- Joins a gearmotor's shaft to the track sprocket of a small robot and carries the sprocket's weight.
- Datum: the motor's mounting face, distances outward along the shaft.
- Shaft: 4 mm, ending at 12 mm, with a flat 3.5 mm across over its last 8 mm.
- A 3 mm plate covers the motor's face. On it stand two screw heads, 5.7 mm across, centred 8.5 mm from the axis and reaching out to 4.7 mm.
- Sprocket: hexagon socket 12.85 mm across flats, mouth at 22.5 mm, floor at 31 mm. The floor must land there to line up with the track. An M4 screw on the axis reaches 12 mm inward from it.
- Torque: 0.6 N m at stall, both ways. Radial load: 34 N at 31 mm.
- Made 4,000 times a year; must come off for repair.

A hexagon socket suggests hexagon bar. I start from 12.7 mm free-cutting steel, 11SMnPb30, and keep the hexagon over the outer 13.5 mm. The rest is turned to 12 mm.

The piece is 27.5 mm long with a bore 8.5 mm deep. When the bore's flat floor meets the shaft's end, the outer face lies at 31 mm without any measuring.

Two M3 clamp screws stand 9 mm from the motor's face, one on the shaft's flat and one at 90 degrees to it. The wall gives each 4 mm of thread.

The motor screws' heads come within 5.65 mm of the axis, so a 12 mm body would foul them. A nose 7 mm across and 2 mm long passes between them.

The M4 thread is 13.5 mm deep in a 15.5 mm hole, which leaves 3.5 mm of solid steel before the bore. Blackening protects it indoors.

CAD program (CadQuery, mm):

```python
"""Coupling. z runs outward from the nose's end, which lies 3.5 mm from the motor's mounting face.

PLATE_X (that face), COUPLING_X (the nose's end) and SPROCKET_X are counted from the robot's middle.
"""

from math import cos, radians
import cadquery as cq

SEAM = 17
WALL = 2
SHAFT_D = 4
SHAFT_L = 12
PLATE_X = 35
SPROCKET_X = 51
COUPLING_X, COUPLING_D, COUPLING_AF, HEXAGON_Z = 38.5, 12, 12.7, 14
BORE_EDGE, COUPLING_EDGE, HEXAGON_EDGE = 0.2, 0.4, 0.9
NOSE_D, NOSE_L = 7, 2  # reaches in between the motor screws' heads
COUPLING_L = SPROCKET_X + SEAM - WALL - COUPLING_X
COUPLING_BORE_L = PLATE_X + SHAFT_L - COUPLING_X  # its floor seats on the shaft's end and so lines the sprocket up with the wheels
COUPLING_TAP, COUPLING_DRILL, CLAMP_Z = 13.5, 15.5, 5.5
CLAMPS = ["YZ", "XZ"]  # one screw on the shaft's flat, the other square to it

bore, nose, body, corner = SHAFT_D / 2, NOSE_D / 2, COUPLING_D / 2, COUPLING_AF / 2 / cos(radians(30))
points = [
    (0, COUPLING_BORE_L),
    (bore, COUPLING_BORE_L),
    (bore, BORE_EDGE),
    (bore + BORE_EDGE, 0),
    (nose - COUPLING_EDGE, 0),
    (nose, COUPLING_EDGE),
    (nose, NOSE_L),
    (body - COUPLING_EDGE, NOSE_L),
    (body, NOSE_L + COUPLING_EDGE),
    (body, HEXAGON_Z),
    (corner - HEXAGON_EDGE, HEXAGON_Z),
    (corner, HEXAGON_Z + HEXAGON_EDGE),
    (corner, COUPLING_L - HEXAGON_EDGE),
    (corner - HEXAGON_EDGE, COUPLING_L),
    (0, COUPLING_L),
]  # r, z

hexagon = cq.Workplane("XY").polygon(6, 2 * corner).extrude(COUPLING_L)
coupling = (
    cq.Workplane("XZ")
    .polyline(points)
    .close()
    .revolve(360, (0, 0, 0), (0, 1, 0))
    .intersect(hexagon)
    .faces(">Z")
    .workplane(origin=(0, 0, COUPLING_L))
    .cboreHole(3.3, 4, COUPLING_TAP, COUPLING_DRILL)  # M4
)
for plane in CLAMPS:
    coupling = coupling.cut(cq.Workplane(plane, origin=(0, 0, CLAMP_Z)).circle(3 / 2).extrude(COUPLING_D))  # M3

result = coupling
```
